- Fills a drone's right wing and keeps its 0.75 mm ASA skins from buckling: to 9 MPa inboard of y 660, 5 MPa beyond. Tubes carry the bending.
- Datum: x from the nose, y from the centreline, z from the chord plane, in mm.
- Section NACA 3413. Nose at x = 286 + 0.354y, trailing edge at 611 + 0.222y. Neighbours end at y 176 and start at 1308.
- Tubes: 27 at x 475, z 9 falling to 5, to y 402; 20 along x = 472 + 0.249y, z 5.2, to y 907, then 15.8.
- Ribs on those tubes: y 376 to 402, 516 to 544, 888 to 912. The core sets their stations.
- Cables: 6 mm from x 425, z 14 at the root, down to z 3.5 by y 236, to x 503, y 514; 3 mm, z 6, 19 behind the spar, to y 933.
- Aileron structure behind the spar from y 925. Its servo's frame, y 980 to 1052, comes within 8.5 of the spar's axis.
- It goes on from above, over tubes and ribs.
- 20 a year.

Solid foam would support the skins but add weight everywhere. I rout rigid polyurethane foam from both sides into a lattice: 3 mm webs along the span, a few cross ties and a solid 6 mm nose, where the two skins meet.

Skin buckling sets the spacing. For 0.75 mm ASA at 2 GPa, a 22 mm gap holds to about 9 MPa and a 30 mm gap to about 5, so the slots aim at 22 mm inboard and 30 mm outboard. Between sleeve and spar the gap is a wedge, where one slot would open to about 40 mm. By the same rule it would hold only to 9 × (22/40)² = 2.7 MPa, against the 9 MPa asked for. Slots beside the sleeve outboard of y 300 would open to 28 mm (5.6 MPa). So the foam stays solid between sleeve and spar, and ahead of the sleeve from y 300 to the rib at 376. The lower skin would also span the sleeve's 27 mm seat, and hold only to 6 MPa there. A foam strip under the sleeve closes that seat from y 176 to 376. It is 27 mm wide and hollowed to the tube, and its thickness under the tube falls from 5 mm at the root to 2.6 mm at the rib. The 6 mm cable's way would cut the foot off a web from y 453 to 500, where the lower skin would span 37 mm and hold only to 9 × (22/37)² = 3.2 MPa. So I leave out every slot that would come within 3 mm of this way, and the foam there is solid but for the way itself. The widest slot left inboard lies behind the spar, near y 550. At 21.5 mm it holds to 9 × (22/21.5)² = 9.4 MPa, so that is the weak spot to test.

Tube seats and 10 mm cable ways are open underneath, so the core drops over the finished frame while the glue is wet. Close windows then hold the ribs at their stations. Outboard of y 925 the core stops behind the spar, to leave room for the aileron. An opening that only just cleared the foot of the servo's frame would leave a 1.2 mm web beside the spar, and the frame's top would lean 0.7 mm into that wall. So the opening reaches 2 mm farther forward, into the tube's seat, and clears the frame's top by 1.3 mm. The lower skin's edge at the servo's cover would then hang free across the seat, so a second foam strip, 16 mm wide and 3 mm thick under the tube, closes it from y 977 to 1055. Both strips are cut from the core's own foam. They are glued in from below once the core is on, and sanded flush before it meets the lower skin. The program builds the core without them, since its seats must be open to drop over the tubes. Inside corners have a 5.5 mm radius for the cutter.

CAD program (build123d, mm):

```python
"""Right wing core."""

import math
from functools import cache
from build123d import *

X = Vector(1, 0, 0)
Z = Vector(0, 0, 1)
CUT = Mode.SUBTRACT


def tan(angle):
    return math.tan(math.radians(angle))


SKIN = 0.75
BOND = 0.2
THICK, CAMBER = 0.13, 0.03  # NACA 3413
WING = Pos(0, 0, 285) * Rot(1, 0, 0)
WING_LE, WING_TE, LE_SWEEP, TE_SWEEP = 286, 611, 19.5, 12.5
ROOT_Y, TIP_Y, SPIGOT = 160, 1320, 12  # the seam at the tip
JOINERS = {"main": (475, 297, 24.9, 21, 800), "rear": (585, 293, 10, 8, 350)}  # x, height above the drone's floor, outside, bore, length; the rear one only sets the incidence
SLEEVE = (27, 25, 240)
SPAR_X, SPAR_Z, SPAR_SWEEP = 472, 5.2, 14
SPARS = {"inner": (165, 20, 16, 765), "outer": (780, 15.8, 13.8, 575)}  # y of the inner end, outside, bore, length
ROOT_RIB, POD_RIB, FOOT_RIB, RIB_BEYOND = 16, 28, 24, 15  # widths, and how far a hard rib reaches beyond the spar
JOINER_RIB_Y = (376, 402)
ROOT_POWER = (425, 302, 14)  # x, height above the drone's floor, hole
LEAD_BEHIND = 19
FOOT_Y = 900
FOOT_SCREWS_X = (730, 758)
BOSS_D = 10
HINGE_AT = 0.75
OVERHANG = 4.5
LUG = 5
AILERON_Y = 935
AILERON_HORN = 90
FLAP_SPAN = 376
CORE_WEB, CORE_NOSE, CORE_TAIL, CORE_R, CORE_WAY = 3, 6, 0.95, 5.5, 10  # web, solid nose, share of the chord, corners, a cable's way
WAY_MITRE = 12  # across the corner where the motor cable bends into the pod
NARROW_SLOT, WIDE_SLOT, LEAST_SLOT = 22, 30, 12.5  # the skin bridges a narrow slot up to 9 MPa, and a wide one up to 5
ROOT_TIES, MIDDLE_TIE, INNER_TIES, OUTER_TIES = (230, 300), 660, (773,), (1045, 1175)  # y of the ties across the webs
CORE_STEP_Y = 925
POD_Y = 530
POD_NOTCH = (POD_Y - 21, POD_Y + 13)
HORN_T = 2.5
COVER_X = (-52, -15)
COVER_Y = (-54, 15)
COVER_Z = -7


def frame(at, z_dir=Z, x_dir=None):
    return Plane(at, x_dir=x_dir, z_dir=z_dir).location


def point(place, x, y, z):
    return (place * Pos(x, y, z)).position


def ordinates(u, thick=THICK, camber=CAMBER):
    """Camber line and half thickness of a NACA four-digit section at u of its chord."""
    half = 5 * thick * (0.2969 * math.sqrt(u) - 0.126 * u - 0.3516 * u**2 + 0.2843 * u**3 - 0.1036 * u**4)
    return camber * (1 - ((u - 0.4) / (0.4 if u < 0.4 else 0.6)) ** 2), half


def foil_curve(nose, chord, side, out, up=Z, thick=THICK, camber=CAMBER, upto=1.0, aft=X):
    """The upper (side 1) or lower (-1) curve of an aerofoil, offset outward."""

    def bare(t):
        line, half = ordinates(t * t, thick, camber)
        return Vector(t * t * chord, (line + side * math.copysign(1, t) * half) * chord)

    def spot(t):
        way = (bare(t + 1e-4) - bare(t - 1e-4)).normalized()
        p = bare(t) + Vector(-way.Y, way.X) * (side * out)
        return Vector(nose) + aft * p.X + up * p.Y

    steps = [math.sqrt(upto) * k / 12 for k in range(13)]
    ends = [(spot(t + 1e-3) - spot(t - 1e-3)) / 2e-3 for t in (steps[0], steps[-1])]
    return Edge.make_spline([spot(t) for t in steps], ends, parameters=steps, scale=False)


def foil(nose, chord, out=SKIN, **form):
    """A closed aerofoil. With out <= 0 it stops short of the trailing edge."""
    form.setdefault("upto", 1.0 if out > 0 else 0.9)
    upper, lower = (foil_curve(nose, chord, side, out, **form) for side in (1, -1))
    return Wire([upper, Edge.make_line(upper @ 1, lower @ 1), lower])


def front_wing(y):
    """Nose and chord of the front wing at y."""
    nose = WING_LE + y * tan(LE_SWEEP)
    return Vector(nose, y, 0), WING_TE + y * tan(TE_SWEEP) - nose


def panel(wing, y0, y1, out=-BOND, **form):
    """A length of wing: as given, the core that is glued between the skins."""
    return Solid.make_loft([foil(*wing(y), out, **form) for y in (y0, y1)], ruled=True)


class Hinge:
    """A control surface's hinge line. place: x to the trailing edge, y along the hinge. bay: the frame of its servo."""

    def __init__(self, cut, ends, span, horn, tilt, share=HINGE_AT, up=Z, **form):
        line, half = ordinates(share, **form)
        (nose0, chord0), (nose1, chord1) = map(cut, ends)
        start, end = (nose + X * (share * chord) + up * (line * chord) for nose, chord in ((nose0, chord0), (nose1, chord1)))
        along = (end - start).normalized()
        tail0, tail1 = nose0 + X * chord0, nose1 + X * chord1
        aft = (tail0 - start - along * (tail0 - start).dot(along)).normalized()
        (x0, y0), (x1, y1) = (((tail - start).dot(aft), (tail - start).dot(along)) for tail in (tail0, tail1))
        self.place, self.span, self.horn, self.tilt = frame(start, aft.cross(along), aft), span, horn, tilt
        self.bay = self.place * Pos(0, horn, 0) * Rot(0, -tilt, 0)
        self.chord = lambda y: x0 + (x1 - x0) * (y - y0) / (y1 - y0)
        self.radius = lambda y: half * (chord0 + (chord1 - chord0) * y / (end - start).length) + SKIN - 0.4

    def plan(self, place, x0, x1, y0, y1):
        """The corners of a rectangle of the hinge's or the bay's frame, seen from above."""
        z = COVER_Z if place is self.bay else 0
        return [(p.X, p.Y) for p in (point(place, x, y, z) for x, y in ((x0, y0), (x1, y0), (x1, y1), (x0, y1)))]

    def cut_outs(self, side):
        """What a skin leaves open for the surface and, underneath, for horn and servo cover."""
        shapes = [self.plan(self.place, -OVERHANG, 80, LUG, self.span - LUG)]
        if side < 0:
            shapes += [self.plan(self.bay, -9, 0, -2, HORN_T + 2), self.plan(self.bay, COVER_X[0] - 0.7, COVER_X[1] + 0.7, COVER_Y[0] - 0.7, COVER_Y[1] + 0.7)]
        return shapes


AILERON = Hinge(front_wing, (AILERON_Y, TIP_Y), FLAP_SPAN, AILERON_HORN, 8)


def on_spar(y):
    return Vector(SPAR_X + y * tan(SPAR_SWEEP), y, SPAR_Z)


def in_wing(x, y, z):
    return point(WING.inverse(), x, y, z)


POWER_WAY = [(ROOT_POWER[0], 186, in_wing(0, ROOT_Y, ROOT_POWER[1]).Z), (430, 236, 3.5), (448, 402, 3.5), (503, 474, 3.5), (503, POD_Y - 16.5, 1)]


def wing_lead(y):
    """The aileron lead's way, behind the spar."""
    return on_spar(y) + Vector(LEAD_BEHIND, 0, 1)


def rectangle(x0, x1, y0, y1):
    return [(x0, y0), (x1, y0), (x1, y1), (x0, y1)]


def beside(line, by):
    return lambda y: line(y) + by


def chord_line(wing, share):
    return lambda y: wing(y)[0].X + share * wing(y)[1]


def rounded(corners):
    with BuildSketch() as plan:
        Polygon(*corners, align=None)
        fillet(plan.vertices(), CORE_R)
    return plan.sketch


def strip(y0, y1, front, back, grow=0.0):
    """The plan between two stations and two lines, which give x from y."""
    y0, y1 = y0 - grow, y1 + grow
    return rounded([(front(y0) - grow, y0), (back(y0) + grow, y0), (back(y1) + grow, y1), (front(y1) - grow, y1)])


def slots(ties, front, back, widest):
    """Even slots between two lines, in each bay from tie to tie."""
    shapes = []
    for y0, y1 in zip(ties, ties[1:]):
        least, most = sorted(back(y) - front(y) + CORE_WEB for y in (y0, y1))
        count = min(math.ceil(most / (widest + CORE_WEB)), int(least / (LEAST_SLOT + CORE_WEB)))
        webs = [lambda y, k=k: front(y) + (back(y) - front(y) + CORE_WEB) * k / count for k in range(count + 1)]
        shapes += [strip(y0 + CORE_WEB / 2, y1 - CORE_WEB / 2, a, beside(b, -CORE_WEB)) for a, b in zip(webs, webs[1:])]
    return shapes


class Core:
    """A core's plan. Open from below: seats (start, end, diameter) for tubes, and ways (points, roof) for cables. Openings go right through."""

    def __init__(self, wing, span, seats, ways, openings, upto=CORE_TAIL):
        self.wing, self.span, self.seats, self.ways, self.openings, self.upto = wing, span, seats, ways, openings, upto


def foam_core(core):
    with BuildPart() as part:
        add(panel(core.wing, *core.span, upto=core.upto))
        for start, end, d in core.seats:
            with BuildSketch(Plane(start, x_dir=Z.cross(end - start), z_dir=end - start)):
                Circle(d / 2)
                Rectangle(d, 30, align=(Align.CENTER, Align.MAX))
            extrude(amount=(end - start).length, mode=CUT)
        for points, roof in core.ways:
            with BuildSketch(Plane.XY.offset(roof)):
                for (x0, y0), (x1, y1) in zip(points, points[1:]):
                    SlotCenterPoint(((x0 + x1) / 2, (y0 + y1) / 2), (x1, y1), CORE_WAY)
            extrude(amount=-40, mode=CUT)
        with BuildSketch():
            add(core.openings)
        extrude(amount=40, both=True, mode=CUT)
    return part.part


def spar_line(y):
    return on_spar(y).X


def on_sleeve(y):
    return in_wing(JOINERS["main"][0], y, JOINERS["main"][1])


JOINER_RIB_PLAN = (*JOINER_RIB_Y, lambda y: JOINERS["main"][0] - SLEEVE[0] / 2 - 4.5, beside(spar_line, RIB_BEYOND))
POD_RIB_PLAN = (POD_Y - POD_RIB / 2, POD_Y + POD_RIB / 2, beside(chord_line(front_wing, 0), -10), beside(spar_line, RIB_BEYOND))
FOOT_RIB_PLAN = (FOOT_Y - FOOT_RIB / 2, FOOT_Y + FOOT_RIB / 2, beside(spar_line, -RIB_BEYOND), lambda y: FOOT_SCREWS_X[1] + BOSS_D)
POD_ENTRY = (400, 520, POD_NOTCH[0] - 2, POD_Y)  # where the motor cable leaves the wing for the pod


@cache
def front_core():
    y0, y1, tie = ROOT_Y + ROOT_RIB + BOND, TIP_Y - SPIGOT - BOND, CORE_WEB / 2 + 0.5
    (j0, j1, *_), (p0, p1, *_), (f0, f1, *_) = plans = JOINER_RIB_PLAN, POD_RIB_PLAN, FOOT_RIB_PLAN
    sleeve, inner, outer = SLEEVE[0] + BOND, SPARS["inner"][1] + BOND, SPARS["outer"][1] + BOND
    # Once the core is on, foam strips close two seats from below: the sleeve's, and the outer tube's beside the servo
    seats = [(on_sleeve(y0 - 6), on_sleeve(j0 + 10), sleeve), (on_spar(y0 - 6), on_spar(FOOT_Y), inner), (on_spar(FOOT_Y), on_spar(y1 + 6), outer)]
    power = [(ROOT_POWER[0], y0 - 6), *((x, y) for x, y, _ in POWER_WAY)]
    corner_x, corner_y = power[-1]
    mitre = [(corner_x, corner_y - WAY_MITRE), (corner_x - WAY_MITRE, corner_y)]
    ways = [(power[:3], POWER_WAY[0][2] + 4), *((way, POWER_WAY[1][2] + 4) for way in (power[2:], mitre)),
            ([tuple(wing_lead(y))[:2] for y in (y0 - 6, CORE_STEP_Y + 8)], SPAR_Z + 4)]
    nose, tail = beside(chord_line(front_wing, 0), CORE_NOSE), beside(chord_line(front_wing, CORE_TAIL), -CORE_WEB)
    walls = lambda line, d: [beside(line, s * (d / 2 + CORE_WEB + 0.3)) for s in (-1, 1)]
    (sleeve_front, _), (front, back), (outer_front, outer_back) = walls(lambda y: on_sleeve(y).X, sleeve), walls(spar_line, inner), walls(spar_line, outer)
    root, middle, outboard = (y0 + tie, *ROOT_TIES, j0 - tie), (p1 + tie, MIDDLE_TIE), (MIDDLE_TIE, *INNER_TIES, f0 - tie)
    # The foam stays solid between sleeve and spar, and ahead of the sleeve from the last root tie to the joiner rib
    bays = [(root[:-1], nose, sleeve_front, NARROW_SLOT), (root, back, tail, NARROW_SLOT),
            ((j1 + tie, POD_ENTRY[2] - tie), nose, front, NARROW_SLOT), ((j1 + tie, p0 - tie), back, tail, NARROW_SLOT),
            (middle, nose, front, NARROW_SLOT), (middle, back, tail, NARROW_SLOT), (outboard, nose, front, WIDE_SLOT), (outboard, back, tail, WIDE_SLOT),
            ((f1 + tie, *OUTER_TIES, y1 - tie), nose, outer_front, WIDE_SLOT)]
    servo = AILERON.plan(AILERON.bay, COVER_X[0] - 2.5, 0, COVER_Y[0] - 6, COVER_Y[1] + 6)  # into the tube's seat, clear of the frame's leaning top
    route = Wire.make_polygon(power, close=False)  # slots keep a web's width off the motor cable's way, so that it undercuts no web
    lattice = [shape for bay in bays for shape in slots(*bay) if shape.distance_to(route) > CORE_WAY / 2 + CORE_WEB]
    openings = [*lattice, *(strip(*plan, BOND) for plan in plans), rounded(rectangle(*POD_ENTRY)),
                strip(CORE_STEP_Y, y1 + 10, outer_back, beside(tail, 12)), rounded(servo)]
    return Core(front_wing, (y0, y1), seats, ways, openings)


@cache
def make_wing_core():
    return foam_core(front_core())


result = make_wing_core()
```
